Four of these wheels carry the ends of the rubber track belts on a model excavator that is pushed by hand, indoors and without oil. Each turns on a fixed sleeve of glass-filled nylon, 7 mm in diameter and 10 mm long, between two washers. Beyond the washers, the frame's side strips are 11.6 mm apart. The belt must run 18 mm from the axle's centre, level with the rollers between the wheels, and has two rows of nuts on its inside whose corners are 11.9 mm apart across the wheel. Belt tension and weight together load the axle with about 16 N. A year's production takes 40,000 wheels.

A dry bearing on a nylon sleeve and 40,000 pieces a year point to moulded acetal, with no separate bush. The pressure is low: 16 N / (7 × 9.6 mm) = 0.24 MPa.

The belt's line sets the diameter at 36 mm. The rim is 11 mm wide. That leaves 0.3 mm to each frame strip and about 0.46 mm to the corners of the nuts, so the nuts guide the belt and don't rub while it runs true. The hub is 9.6 mm long, which gives 0.4 mm of end play between the washers. The bore is 7.3 mm.

Hub and rim have walls of about 1.5 mm, joined by a 1.8 mm web with six 5 mm holes. The mould parts through the web, with 1° of draft on the rim both ways, so both faces are alike and the wheel fits either way round. Fillets of 0.4 mm ease the corners at the web.

The part in OpenSCAD (millimetres):

```openscad
// End wheel.

$fn = 96;

GAP = 0.2;  // play at each end of the hub
SPACER_D = 7;
LONG_SPACER = 10;
RUNNING = 0.3;  // play of a moulded bore
DRAFT = 1;
WALL = 1.5;
ROOT_R = 0.4;
WHEEL_D = 36;
WHEEL_W = 11;
WHEEL_HOLES = 6;
WHEEL_HOLE_D = 5;
HUB_W = LONG_SPACER - 2 * GAP;

function lean(height, draft = DRAFT) = height * tan(draft);

// Hub, web and rim, drafted both ways from the middle.
module wheel(diameter, width, wall) {
    bore = (SPACER_D + RUNNING) / 2;
    rim = diameter / 2;
    hub = HUB_W / 2;
    face = width / 2;
    slope = lean(face);
    web_face = wall * 0.6;
    upper = [
        [rim - slope, face - 0.3],
        [rim - slope - 0.3, face],
        [rim - slope - wall, face],
        [rim - 2 * slope - wall, web_face],
        [bore + wall + slope, web_face],
        [bore + wall, hub],
        [bore + slope / 2, hub]
    ];
    lower = [for (i = [len(upper) - 1 : -1 : 0]) [upper[i][0], -upper[i][1]]];

    // The inner corners, where walls and bosses rise from the web, are rounded.
    rotate_extrude($fn = 180)
        offset(r = -ROOT_R) offset(delta = ROOT_R)
            polygon(concat([[rim, 0]], upper, [[bore, 0]], lower));
}

difference() {
    wheel(WHEEL_D, WHEEL_W, WALL);
    for (i = [0 : WHEEL_HOLES - 1])
        rotate([0, 0, i * 360 / WHEEL_HOLES])
            translate([(WHEEL_D + SPACER_D) / 4, 0, 0])
                cylinder(d = WHEEL_HOLE_D, h = WHEEL_W, center = true);
}
```
